Between the base and column of a hospital robot is an open gap, 48 mm high, where a laser scanner sits. We need something to close it at both sides and the rear. Datum: body centre, gap floor z = 0, front toward -y.

Floor and ceiling are 3 mm sheets with matching slots, 20.6 x 3.6 mm: two centred at (±150.5, -25), long way along y, and one at (0, 150.5), long way along x. The ceiling comes down last. The scanner at (0, -70) looks forward, so stay behind y = -55. Four distance sensors with 16 mm threaded barrels and nuts look out level at z = 24: one on each side at y = 20, two at the rear at x = ±25. Spacers inside reach x = ±128 and y = 128; the body's edge is 160 from centre. Loads are wiping and the odd poke. It is seen, and should look dark. 30 a year.

The part is a shallow wall that goes round two corners, so I cut it flat by laser from 3 mm black ABS and roll the two corners hot over a form. At 30 a year that needs no mould, and black sheet needs no paint.

The outside lies 152 mm from centre, between the spacers and the body's edge, with 94 mm corners. The sides end at y = -50, behind the scanner's limit.

It is held without screws. Three tabs, 20 mm wide, stand 2.7 mm above and below the wall and drop into the slots. Their ends stay inside the 3 mm sheets. The wall is 47.5 mm high, so the ceiling closes the gap without squeezing it. Four 16.3 mm holes take the sensors, all on straight stretches, where their nuts seat flat.

The part in build123d (millimetres):

```python
"""Band. Closes the gap at the sides and behind, and leaves the front open for the scanner."""

from math import radians, tan
from build123d import *

FLAT = 58  # half of a flat side
CORNER_R = 102  # of the body's edge
SKIN_T = 3
PLATE_HALF = FLAT + CORNER_R
PANEL_HALF = PLATE_HALF + SKIN_T  # outside of the body's skin
STRIP_PLAY = 0.4
SKIN = PANEL_HALF + STRIP_PLAY  # from the centre to where on_side's "out" is zero
PLATE_T = 8
DECK_Z = 268
GAP_H = 48
GAP_Z = DECK_Z + PLATE_T + SKIN_T
FRONT, RIGHT, REAR, LEFT = range(4)
BAND_HALF, BAND_FRONT = 152, -50
BAND_H, BAND_TAB_W, BAND_TAB_H, BAND_TAB_Y = GAP_H - 0.5, 20, 2.7, -25
SONAR_Z = GAP_Z + GAP_H / 2
SONAR_SIDE_Y = 20
SONAR_REAR_X = 25
SONAR_D = 16


class Drilled(BasePartObject):
    """A hole that runs down -z from its place, stepped as (d, to depth); point ends it in the drill's cone."""

    def __init__(self, *steps, point=False, sink=0):
        r = steps[0][0] / 2
        corners, top = [(0, 1), *([(sink / 2, 1), (sink / 2, 0)] if sink else [])], r - sink / 2 if sink else 1
        for d, depth in steps:
            corners, top = [*corners, (d / 2, top), (d / 2, -depth)], -depth
        corners.append((0, top - point * steps[-1][0] / 2 / tan(radians(59))))
        super().__init__(Solid.revolve(Face(Wire.make_polygon([(r, 0, z) for r, z in corners])), 360, Axis.Z), mode=Mode.SUBTRACT)


def on_side(side, x, z, out=0):
    """On a flat side of the body: x to the right as seen from outside, y up, z outward."""
    return Rot(0, 0, 90 * side) * Pos(x, -SKIN - out, z) * Rot(90, 0, 0)


BAND_TABS = [Pos(s * (BAND_HALF - SKIN_T / 2), BAND_TAB_Y) * Rot(0, 0, 90) for s in (-1, 1)] + [Pos(0, BAND_HALF - SKIN_T / 2)]
SONARS = [on_side(side, x, SONAR_Z, BAND_HALF - SKIN) for side, x in ((RIGHT, SONAR_SIDE_Y), (REAR, -SONAR_REAR_X), (REAR, SONAR_REAR_X), (LEFT, -SONAR_SIDE_Y))]

with BuildPart() as band:
    with BuildSketch():
        RectangleRounded(2 * BAND_HALF, 2 * BAND_HALF, BAND_HALF - FLAT)
        RectangleRounded(2 * (BAND_HALF - SKIN_T), 2 * (BAND_HALF - SKIN_T), BAND_HALF - SKIN_T - FLAT, mode=Mode.SUBTRACT)
        with Locations((0, BAND_FRONT)):
            Rectangle(2 * SKIN, SKIN, align=(Align.CENTER, Align.MAX), mode=Mode.SUBTRACT)
    extrude(amount=BAND_H)
    with Locations(*[tab * Pos(0, 0, BAND_H / 2) for tab in BAND_TABS]):
        Box(BAND_TAB_W, SKIN_T, BAND_H + 2 * BAND_TAB_H)
    with Locations(*[Pos(0, 0, -GAP_Z) * sonar for sonar in SONARS]):
        Drilled((SONAR_D + 0.3, SKIN_T + 1))

result = band.part
```
